A push rod drives the knee of an exoskeleton. Its lower eye sits in a fork on the shank, and needs a pin that the technician can take out with hand tools whenever the rod is serviced.

The fork measures 18 mm over its outer faces, with a 9.1 mm slot in the middle and reamed 6 mm bores in line. The eye's ball is 9 mm wide, with a 6 mm bore. The rod pushes and pulls with up to 750 N, reversing at every step. The joint is open to the room, and is greased. The pin must not work its way out in either direction. We need four a year.

With 750 N in double shear, a 5.96 mm pin sees only 13 MPa. Bending governs: 375 N on a 4.5 mm lever, over a section modulus of 21 mm³, gives 80 MPa. Pre-hardened 42CrMo4 has ample margin for a load that reverses at each step, and needs no heat treatment after turning. A thin nickel plating keeps rust away.

The diameter leaves 0.04 mm of play in the reamed bores, so the pin slides out by hand. A head 10 mm across and 2 mm high stops it on one side. On the other, a groove with a 4 mm neck takes a standard snap-on clip. The groove starts 18.1 mm from the head and is 0.1 mm wider than the 0.7 mm clip, which gives the fork 0.2 mm of end play in all. Beyond it 1.3 mm of full diameter backs the clip, and the tip is chamfered to find the ball's bore.

The model, in build123d:

```python
"""Eye pin."""

from build123d import *

CLIPS = {4: (9, 0.7), 6: (12, 0.7)}  # DIN 6799 by groove: diameter, thickness
LEAD_IN = 0.5
RUN_FIT = 0.04
END_PLAY = 0.1
KNEE_PIN_D = 6
HEAD_T = 18


def half_section(*points):
    """A turned piece's half section from (diameter, z) points."""
    with BuildSketch(Plane.XZ) as face:
        Polygon(*[(d / 2, z) for d, z in points], align=None)
    return face.sketch


d = KNEE_PIN_D
grip = HEAD_T
neck = 4

shank, width, start = d - RUN_FIT, CLIPS[neck][1] + 0.1, -grip - END_PLAY
tip = start - width - 1.8
with BuildPart() as pin:
    revolve(half_section((0, 2), (d + 3, 2), (d + 4, 1.5), (d + 4, 0), (shank, 0), (shank, start), (neck, start), (neck, start - width),
                         (shank, start - width), (shank, tip + LEAD_IN), (shank - 2 * LEAD_IN, tip), (0, tip)), Axis.Z)

result = pin.part
```
